- Takes the drive off a 12 V motor and feeds two gears, one on each side of it.
- Motor shaft: 8 mm, with a 2 x 2 x 10 mm key. A spacer ends 7.0 mm from the motor's face; a push-on ring holds the pinion against it.
- Gears: 28 teeth at 26.67 mm centres (profile shift -0.14) and 50 teeth at 40.64 mm (shift 0.04). Their teeth lie 8.0 to 17.5 mm from the motor's face.
- Ratio to the 50-tooth gear: 3.57.
- The motor is fitted with its pinion on, through a 22.24 mm bore.
- Stall torque 2.42 N m. A second motor can add as much through the 28-tooth gear, so the other mesh may carry 4.84 N m. Free speed 5,310 rpm.
- Only a module 1.25, 20 degree hob is available. Greased; 400 a year.

A ratio of 3.57 to 50 teeth means 14 teeth. At 20 degrees so few would be undercut, and the centres are slightly wider than module 1.25 gives, so a profile shift of 0.5 answers both. The tips come to 21.25 mm, which passes the 22.24 mm bore with 0.5 mm all round.

The worst mesh force is 4.84 N m / 8.89 mm = 544 N. The pinion is turned from 16MnCr5 bar, broached, hobbed and case-hardened, because the smallest gear meets the most tooth contacts.

It is 13.5 mm long and reaches from 7.0 to 20.5 mm. That covers both mating faces with at least 1 mm over, so the motor's axial position is not critical. The keyway lies under a tooth and leaves 2.7 mm to the root circle. The ends of the teeth are chamfered 0.6 mm to help them slide into mesh.

CAD program (build123d, mm):

```python
"""Motor pinion. z = 0 is its end against the spacer, 7.0 mm from the motor's face; z points away from the motor."""

import math
from build123d import *

LEAD_IN = 0.3
PINION, IDLER, GEAR = 14, 28, 50  # teeth
MODULE, PRESSURE_ANGLE, SHIFT = 1.25, 20, {PINION: 0.5, IDLER: -0.14, GEAR: 0.04}  # a standard metric hob, shifted to fill the inch centres
TOOTH_THINNING = 0.08
ROOT_R = 0.4
TOOTH_LEAD_IN = 0.6
MOTOR_PINION_L = 13.5
BOSS_ROOT = 1
HEX_CORNER_R = 0.6
HEX_LEAD_IN = 0.8  # a bore's chamfer reaches past the corners of its shaft
MOTOR_SHAFT_D = 8
MOTOR_KEY = 2
KEY_PLAY = 0.03


def polar(radius, degrees):
    return radius * math.cos(math.radians(degrees)), radius * math.sin(math.radians(degrees))


def section(outline):
    """The half section of a round piece, from (radius, z) corners."""
    with BuildSketch(Plane.XZ) as half:
        with BuildLine():
            Polyline(*outline, close=True)
        make_face()
    return half.sketch


def key_floor(shaft_d, key):
    """From the axis to the floor of a keyway that takes half the key's height at its sides."""
    return round(math.sqrt(shaft_d**2 - key**2) / 2 - key / 2, 2)


def keyway_top(shaft_d, key):
    return key_floor(shaft_d, key) + key + 0.15


def tip_d(teeth):
    return MODULE * (teeth + 2 + 2 * SHIFT[teeth])


def tooth_gap(teeth):
    """The gap that the hob leaves on +x: root fillets and involute flanks."""
    angle, pitch_r = math.radians(PRESSURE_ANGLE), MODULE * teeth / 2
    base_r, half_gap = pitch_r * math.cos(angle), MODULE * (math.pi / 4 - SHIFT[teeth] * math.tan(angle)) + TOOTH_THINNING / 2
    depth = MODULE * (1.25 - SHIFT[teeth]) - ROOT_R
    corner = half_gap - depth * math.tan(angle) - ROOT_R / math.cos(angle)

    def involute(radius):
        roll = math.acos(min(base_r / radius, 1))
        return half_gap / pitch_r + math.tan(roll) - roll - math.tan(angle) + angle

    root = []
    for k in range(13):
        along = depth / math.tan(angle) * (k / 12) ** 1.5
        grow = 1 + ROOT_R / math.hypot(along, depth)
        x, y = along * grow, pitch_r - depth * grow
        root.append((math.hypot(x, y), math.atan2(x, y) - (along - corner) / pitch_r))
    first, last = root[-1][0], tip_d(teeth) / 2 + 0.3
    flank = [root[-1]] + [(r, involute(r)) for r in (first + (last - first) * k / 6 for k in range(1, 7))]
    with BuildSketch() as gap:
        with BuildLine():
            for way in (1, -1):
                for curve in (root, flank):
                    Spline(*[polar(r, way * math.degrees(a)) for r, a in curve])
            for r, a in (root[0], flank[-1]):
                Line(polar(r, math.degrees(a)), polar(r, -math.degrees(a)))
        make_face()
    return gap.sketch


def hex_bore(across_flats):
    with BuildSketch() as bore:
        RegularPolygon(across_flats / 2, 6, major_radius=False)
        fillet(bore.vertices(), HEX_CORNER_R)
    return bore.sketch


def gear_outline(teeth, face, bore, boss_d, boss_h, key):
    """A gear blank's half section: the teeth stand on z = 0, the boss above them."""
    a, b, top, mouth, e = bore / 2, tip_d(teeth) / 2, face + boss_h, LEAD_IN if key else HEX_LEAD_IN, TOOTH_LEAD_IN
    root = [(boss_d / 2 + BOSS_ROOT, face), (boss_d / 2, face + BOSS_ROOT)] if boss_h > 2 * BOSS_ROOT else [(boss_d / 2, face)]
    boss = [*root, (boss_d / 2, top)] if boss_h else []
    return [(a, mouth), (a + mouth, 0), (b - e, 0), (b, e), (b, face - e), (b - e, face), *boss, (a + mouth, top), (a, top - mouth)]


def tooth_gaps(teeth, z=0):
    """All the gaps of a gear that has a tooth on +x."""
    gap = tooth_gap(teeth)
    with BuildSketch(Plane.XY.offset(z)) as gaps:
        with PolarLocations(0, teeth, start_angle=180 / teeth):
            add(gap)
    return gaps.sketch


def cut_gear(teeth, face, bore, boss_d=0, boss_h=0, key=0):
    """A spur gear with a hexagon bore, or a round one with a keyway."""
    socket = hex_bore(bore)
    with BuildPart() as gear:
        revolve(section(gear_outline(teeth, face, bore, boss_d, boss_h, key)), Axis.Z)
        extrude(tooth_gaps(teeth), amount=face, mode=Mode.SUBTRACT)
        with BuildSketch():
            if key:
                Rectangle(keyway_top(bore, key), key + KEY_PLAY, align=(Align.MIN, Align.CENTER))
            else:
                add(socket)
        extrude(amount=face + boss_h, mode=Mode.SUBTRACT)
    return gear.part


MOTOR_PINION = dict(teeth=PINION, face=MOTOR_PINION_L, bore=MOTOR_SHAFT_D, key=MOTOR_KEY)

result = cut_gear(**MOTOR_PINION)
```
